A control box, 390 mm wide, 192 deep and 510 high outside, hangs on a machine's upright wall. Design its back and floor; the side walls, front and roof are 1.2 mm sheet and close round them. From the middle of the lower rear edge, the machine offers M6 threads 100 mm to each side at 60 and 330 mm height, and one for earthing 72 mm left at 17 mm. Cables pass into the machine through M20 glands at 18 mm height, 25 mm left, 12 right and 118 right. The motor cable leaves downward by another, 50 mm left and 90 forward. A filter fan with a 116 mm frame snaps into a 92 mm square hole and draws air from below. The box weighs about 15 kg, in a dusty food plant. 200 a year.

Back and floor are one sheet of 1.2 mm stainless 304, laser-cut and bent once. The lower rear edge, where dust and wiping water collect, then has no seam. The sheet is 387.6 mm wide and 508.8 mm high, and so fits inside the side walls and under the roof.

The load is light. 150 N acting 100 mm out, over bolts 270 mm apart in height, pulls the upper pair with 56 N together. Five 6.6 mm holes take the M6 screws, and four of 20.5 mm the glands.

The fan's hole goes in the floor, 100 mm to the right and 133 mm forward. Its frame then ends 1 mm inside the front face and 92 mm from the motor cable's centre, so both can be reached. The floor faces down, so falling dust doesn't settle on the fan's filter.

The part in CadQuery (millimetres):

```python
"""Box back."""

import cadquery as cq

CLEAR = {4: 4.5, 5: 5.5, 6: 6.6, 8: 9, 10: 11, 12: 13, 14: 15, 16: 17}
SHEET_T = 1.2
BOX_W = 390
BOX_D = 192
BOX_H = 510
BOX_BOLTS = [(x, z) for x in (-100, 100) for z in (60, 330)]
FILTER_HOLE = 92
FAN_AT = (100, -133)
FRAME_EARTH = (-72, 17)
GLAND_HOLE = 20.5
BOX_GLAND = (-50, -90)
BACK_GLANDS = [(-25, 18), (12, 18), (118, 18)]

back = (
    cq.Workplane("YZ")
    .moveTo(SHEET_T - BOX_D, 0)
    .lineTo(-2 * SHEET_T, 0)
    .tangentArcPoint((0, 2 * SHEET_T), relative=False)
    .lineTo(0, BOX_H - SHEET_T)
    .lineTo(-SHEET_T, BOX_H - SHEET_T)
    .lineTo(-SHEET_T, 2 * SHEET_T)
    .tangentArcPoint((-2 * SHEET_T, SHEET_T), relative=False)
    .lineTo(SHEET_T - BOX_D, SHEET_T)
    .close()
    .extrude(BOX_W / 2 - SHEET_T, both=True)
)

back = (
    back.copyWorkplane(cq.Workplane("XZ"))
    .pushPoints([*BOX_BOLTS, FRAME_EARTH])
    .circle(CLEAR[6] / 2)
    .cutBlind(2 * SHEET_T)
)
back = (
    back.copyWorkplane(cq.Workplane("XZ"))
    .pushPoints(BACK_GLANDS)
    .circle(GLAND_HOLE / 2)
    .cutBlind(2 * SHEET_T)
)
back = (
    back.copyWorkplane(cq.Workplane("XY"))
    .pushPoints([BOX_GLAND])
    .circle(GLAND_HOLE / 2)
    .cutBlind(2 * SHEET_T)
)
back = (
    back.copyWorkplane(cq.Workplane("XY"))
    .pushPoints([FAN_AT])
    .rect(FILTER_HOLE, FILTER_HOLE)
    .cutBlind(2 * SHEET_T)
)

result = back
```
